Design the large gear that drives a robot's slewing reducer. Datum: end face of the reducer's input sleeve, z upward. The sleeve is Ø102 outside, with six M5 threads on Ø90. A 27-tooth pinion of module 2 runs at 115 mm centres, with teeth from z 4 to z 26; the ratio must be 88:27. A 6814 bearing (70 × 90 × 10) steadies the gear from z 28 to z 38. A fixed Ø55 cable tube passes through the middle and must not be touched. Torque reaches 51 N m either way, at up to 1,140 rpm, in grease. Play shows at the robot's tool, so the gear must run true. We build 400 a year.

The ratio and centres fix 88 teeth of module 2. The tooth force is 51 N m / 0.088 m = 580 N, which a 16 mm face carries easily. The teeth run from z 8 to 24, inside the pinion's width, so small errors in height do not matter.

Case-hardening steel 16MnCr5 is turned, hobbed, hardened and then ground, for wear and true running.

A 2 mm deep recess fits over the sleeve's Ø102 and centres the gear. Six M5 screws clamp it, with heads sunk 7 mm into the face. The bearing's shoulder is Ø76: it backs the inner ring by 3 mm and still clears the counterbores by 2.25 mm. The journal is ground for a press fit. The Ø58 bore leaves 1.5 mm round the cable tube.

CAD program (build123d, mm):

```python
"""J1 centre gear."""

import math
from types import SimpleNamespace as Sizes
from build123d import *

Z = Vector(0, 0, 1)
ALONG_Z = Plane.XY
LEAD_IN = 0.5
PRESS = 0.01
CLEAR = {3: 3.4, 4: 4.5, 5: 5.5, 6: 6.6, 8: 9, 10: 11}
COUNTERBORE = {4: 8, 5: 9.5, 6: 11, 10: 17.5}
DRILL_POINT = 140
ROUNDS = {"6814": (70, 90, 10), "6809": (45, 58, 7), "6909": (45, 68, 12), "6902": (15, 28, 7),
          "J1 seal": (55, 72, 8), "J4 seal": (35, 47, 7), "J6 seal": (20, 32, 7), "130 seal": (25, 40, 7), "60 seal": (17, 30, 7)}


def evenly(count, first=0):
    return [first + 360 * k / count for k in range(count)]


def polar(r, angle):
    return r * math.cos(math.radians(angle)), r * math.sin(math.radians(angle))


def ring(axis, h, pcd, angles):
    """Points on a pitch circle, h along a joint's axis."""
    return [axis.from_local_coords((*polar(pcd / 2, a), h)) for a in angles]


def drilled(points, way, d, depth, wide=0, sunk=0):
    """Through holes, with a counterbore or spot face if it is wide and sunk."""
    return Sizes(kind="drill", points=[Vector(p) for p in points], way=way, d=d, depth=depth, wide=wide, sunk=sunk)


R1 = Sizes(ratio=36.75, carrier=166, body=250, spigot=210, flange=250, nose=13, under=50, seat=75, length=86, inside=79, race=184, ball=14, out_pcd=130, out_m=10, out_bolts=evenly(9, 30), out_dowel=10,
           case_pcd=230, case_m=8, case_bolts=evenly(16, 11.25), case_dowel=180, dowel=8, hollow=57, sleeve=76, top=100, top_d=102, top_pcd=90, top_m=5, face_ring=105, pilot=100, ways=(88, 120))
TOP_BOLTS = evenly(6)
BACKLASH = 0.08
GEAR_1 = Sizes(module=2, teeth=88, start=8, end=24, boss=112, bore=58, shoulder=76, journal_at=28, bearing="6814", reducer=R1, grip=17)
GEAR_RECESS = 2


def upward(face):
    return face if face.normal_at().Z > 0 else -face


def outline(corners):
    """A face through corners (u, v); a third number rounds that corner."""
    with BuildSketch() as sketch:
        Polygon(*[c[:2] for c in corners], align=None)
        for u, v, r in [c for c in corners if len(c) == 3]:
            fillet(sketch.vertices().sort_by_distance((u, v, 0))[0], r)
    return upward(sketch.sketch.face())


def turn(corners, axis=ALONG_Z, mode=Mode.ADD):
    """Revolves a half section (radius, place along the axis)."""
    section = corners if isinstance(corners, Face) else outline(corners)
    revolve(Plane(axis.origin, axis.x_dir, -axis.y_dir) * section, Axis(axis.origin, axis.z_dir), mode=mode)


def prism(face, plane, start, end, mode=Mode.ADD, taper=0):
    """Extrudes a face from start to end along the plane's normal."""
    extrude(plane.offset(start) * face, amount=abs(end - start), dir=plane.z_dir * math.copysign(1, end - start), taper=taper, mode=mode)


def disc(d, start, end, axis=ALONG_Z, mode=Mode.ADD):
    turn([(0, start), (d / 2, start), (d / 2, end), (0, end)], axis, mode)


def bore(d, mouth, floor, axis=ALONG_Z, lead=LEAD_IN):
    """A machined seat with a lead-in at its mouth."""
    inward = math.copysign(lead, floor - mouth)
    turn([(0, mouth), (d / 2 + lead, mouth), (d / 2, mouth + inward), (d / 2, floor), (0, floor)], axis, Mode.SUBTRACT)


def cut_holes(*groups):
    for h in groups:
        if h.kind == "drill":
            steps = [(h.wide, h.sunk)] * bool(h.wide) + [(h.d, h.depth + 1)]
        elif h.kind == "ream" or h.through and h.drilled <= h.depth:
            steps = [(h.d, h.depth + 1)]
        else:
            steps = [(h.d, h.depth), (h.drill, h.drilled)]
        section, top = [(0, -0.5)], -0.5
        for d, depth in steps:
            section += [(d / 2, top), (d / 2, depth)]
            top = depth
        point = 0 if h.kind == "drill" or h.through else h.drill / 2 / math.tan(math.radians(DRILL_POINT / 2))
        with BuildPart() as cutter:
            turn(section + [(0, top + point)])
        with Locations(*[Plane(p, z_dir=h.way).location for p in h.points]):
            add(cutter.part, mode=Mode.SUBTRACT)


def flank(module, teeth, shift, backlash):
    """Radii and half angles of an involute tooth, from root to tip."""
    pitch, alpha = module * teeth / 2, math.radians(20)
    base, root, tip = pitch * math.cos(alpha), pitch - (1.25 - shift) * module, pitch + (1 + shift) * module
    involute = lambda r: math.tan(a := math.acos(min(base / r, 1))) - a
    half = (math.pi * module / 2 + 2 * shift * module * math.tan(alpha) - backlash) / (2 * pitch) + involute(pitch)
    low = max(base, root)
    return [(r, math.degrees(half - involute(r))) for r in [root] * (root < base) + [low, (2 * low + tip) / 3, tip]]


def gear_face(module, teeth, shift=0):
    """A spur gear with a tooth on +x."""
    side = flank(module, teeth, shift, BACKLASH)
    (root, foot), (tip, land), step = side[0], side[-1], 360 / teeth
    edges = []
    for a in evenly(teeth):
        for way in (-1, 1):
            points = [polar(r, a + way * half) for r, half in side]
            edges += [Edge.make_line(*points[:2])] * (len(points) > 3) + [Edge.make_three_point_arc(*points[-3:])]
        edges.append(Edge.make_three_point_arc(*[polar(tip, a + k * land) for k in (-1, 0, 1)]))
        edges.append(Edge.make_three_point_arc(*[polar(root, a + b) for b in (foot, step / 2, step - foot)]))
    return upward(Face(Wire(edges)))


def gear_holes(g):
    r = g.reducer
    return drilled(ring(ALONG_Z, g.end, r.top_pcd, TOP_BOLTS), -Z, CLEAR[r.top_m], g.end, COUNTERBORE[r.top_m], g.end - g.grip)


g = GEAR_1

inside, _, width = ROUNDS[g.bearing]
journal, top = (inside + PRESS) / 2, g.journal_at + width - 0.5
with BuildPart() as gear:
    prism(gear_face(g.module, g.teeth), ALONG_Z, g.start, g.end)
    turn([(0, -GEAR_RECESS), (g.boss / 2, -GEAR_RECESS), (g.boss / 2, g.start + 1), (g.shoulder / 2, g.start + 1), (g.shoulder / 2, g.journal_at), (journal, g.journal_at),
          (journal, top - LEAD_IN), (journal - LEAD_IN, top), (0, top)])
    bore(g.reducer.top_d, -GEAR_RECESS, 0, lead=0.3)
    disc(g.bore, -1, top + 1, mode=Mode.SUBTRACT)
    cut_holes(gear_holes(g))

result = gear.part
```
